At the drive end of a linear axis, users need a fixed place for a small switch bracket or a cable clip, which comes with two M4 screws 20 mm apart. The beam offers one M4 thread in its front face, 8.5 mm from its end and 5 mm above its lower edge, with 8.5 mm of usable depth. The drive housing's front face is flush with the beam and begins 4 mm beyond its end, but a ledge closes this gap up to 4 mm above the beam's lower edge; a cover on the housing starts 19 mm above the beam's lower edge, and tools pass 32 mm in front. The pull of a lead is 10 N at most, the place is dry, and 400 are needed a year.

The load is slight, so a small block on one screw will do. It is milled from 6061-T6 square bar in two set-ups, 28 x 10 x 9 mm, and anodised.

The 10 mm height puts its lower edge flush with the beam's and keeps it 9 mm below the cover. The middle hole has a 7.5 mm counterbore, 4.2 mm deep, which hides the head of an M4x12. The screw then reaches 7.2 mm into the beam, inside the 8.5 mm available.

The two M4 threads run through the full 9 mm, 10 mm either side of the screw, with 2 mm of metal beyond each. The left end reaches 5.5 mm past the beam and lies over the flush housing, which does no harm. Only the screw's friction stops the block from turning, which is enough for a lead but not for a knock.

The part in OpenSCAD (millimetres):

```openscad
// Switch holder.
//
// The origin is the middle screw's axis on the beam's front face, 8.5 from the beam's end and 5 above its lower edge.
// X runs along the beam away from the drive housing, Y into the beam, Z up.

$fn = 96;

eps = 0.01;

M = 4;
CLEAR = 4.5;
BLOCK_BORE = 7.5;
BLOCK_SINK = 4.2;
HOLDER_L = 28;
HOLDER_H = 10;
HOLDER_T = 9;
HOLDER_PITCH = 20;

// A place on the holder's front face, whose Z looks out of it.
module on_front(x) {
    translate([x, -HOLDER_T, 0])
        rotate([90, 0, 0])
            children();
}

module bore(d, depth) {
    translate([0, 0, -depth])
        cylinder(d = d, h = depth + eps);
}

module holder() {
    difference() {
        translate([-HOLDER_L / 2, -HOLDER_T, -HOLDER_H / 2])
            cube([HOLDER_L, HOLDER_T, HOLDER_H]);

        on_front(0) {
            bore(CLEAR, HOLDER_T + eps);
            bore(BLOCK_BORE, BLOCK_SINK);
        }

        for (k = [-1, 1])
            on_front(k * HOLDER_PITCH / 2)
                bore(M, HOLDER_T + eps);
    }
}

holder();
```
